In a small circuit breaker, a heated bimetal strip must pull a trip lever 17 mm away. This part carries the pull. Distances run from the strip's middle toward the lever, heights from the breaker's middle plane.

- Strip: live, 0.6 mm thick, its edge 3.5 mm high. It pulls away from the lever with about 1.5 N, over up to 2.6 mm, and may reach about 185 °C.
- Lever: a 2 mm peg, 5.6 mm high, its far flank at 17.4 mm when armed; the lever's body is 3.7 mm high. Pushing the peg 0.8 mm toward the strip trips the breaker.
- Tripping must fall between 1.5 and 2.4 mm of the strip's free movement, 0.35 mm of which is lost in its flex. Play in the pins of lever and latch can take about 0.5 mm more.
- A striker also moves the peg toward the strip; it mustn't drag this part along.
- Guides: walls at 1.8 to 3.1 and 20.1 to 21.4 mm, with slots 3.3 mm wide. The first wall's slot is open down to 1.3 mm.
- Room: up to 7.45 mm high, but only 6.8 mm at the strip; between the first guide and the peg, nothing below 5.6 mm. Past the second guide, at 22.2 to 23.4 mm, stands a live yoke 5.5 mm high.
- 500,000 a year, laid in from above.

Lost motion matters most here, because the strip has only 0.9 mm between "must hold" and "must trip". The slide spends 0.15 mm in its fork and 0.35 mm before its tooth meets the peg. With 0.8 mm to free the latch and 0.35 mm of flex, the breaker trips at about 1.65 mm with its pins centred. Their play can bring that to about 2.15 mm, still under 2.4 mm.

It is moulded in glass-filled PPS, which insulates and stays stiff at the strip's 185 °C. One flat profile, 2.9 mm wide, opens in a straight pull and runs in the 3.3 mm slots.

The fork drops over the strip's edge and overlaps it by 1.9 mm. Its back is 0.5 mm lower than the bar's, to stay within the 6.8 mm of room. A 0.6 mm radius fills the corner between fork and bar. With 1.5 N at the fork's tip, the bar sees about 1.5 x 4.9 / 1.24 = 6 MPa.

The tooth stands on the peg's far side only, so the striker can push the peg away from it. The tail still reaches 1.1 mm past the second guide after the full 2.6 mm.

CAD program (CadQuery, mm):

```python
"""Trip slide. A fork on the bimetal's tip, a tooth that draws the trip lever one way only, and a tail that runs in the second guide.

X runs toward the lever, with the strip's middle at X = -24.2; Y is the height from the breaker's middle plane.
"""

import cadquery as cq

PLAY = 0.1
SIDE = 8.75
WALL = 1.3
FOOT_R = WALL / 2
FLOOR = SIDE - WALL
LATCH_TOP = 3.7
PEG_TOP = 5.6
NECK_D = 2.9
ROOT_X = -24.5
BIMETAL_T = 0.6
BIMETAL_W = 7
SLIDE_W = NECK_D
SLIDE_LOW = PEG_TOP + PLAY
FINGER_W = 1.4
FINGER_LOW = 1.6
TOOTH_X = -6.45
SLIDE_END = 0.9

left, right, top, crotch, tooth = ROOT_X - 0.15, ROOT_X + BIMETAL_T + 0.15, FLOOR - 0.15, BIMETAL_W / 2 + PLAY, LATCH_TOP + 0.2
back = FLOOR - FOOT_R  # the 6.8 of room at the strip, where the foot of a rivet's boss hangs from the cover

result = (
    cq.Workplane("XY")
    .polyline([
        (left - FINGER_W, back), (left - FINGER_W, FINGER_LOW), (left, FINGER_LOW), (left, crotch), (right, crotch), (right, FINGER_LOW),
        (right + FINGER_W, FINGER_LOW), (right + FINGER_W, SLIDE_LOW), (TOOTH_X, SLIDE_LOW), (TOOTH_X, tooth), (TOOTH_X + FINGER_W, tooth),
        (TOOTH_X + FINGER_W, SLIDE_LOW), (SLIDE_END, SLIDE_LOW), (SLIDE_END, top), (right + FINGER_W, top), (right, back),
    ])
    .close()
    .extrude(SLIDE_W / 2, both=True)
    .edges("|Z")
    .edges(cq.selectors.NearestToPointSelector((right + FINGER_W, SLIDE_LOW, 0)))
    .fillet(0.6)
)
```
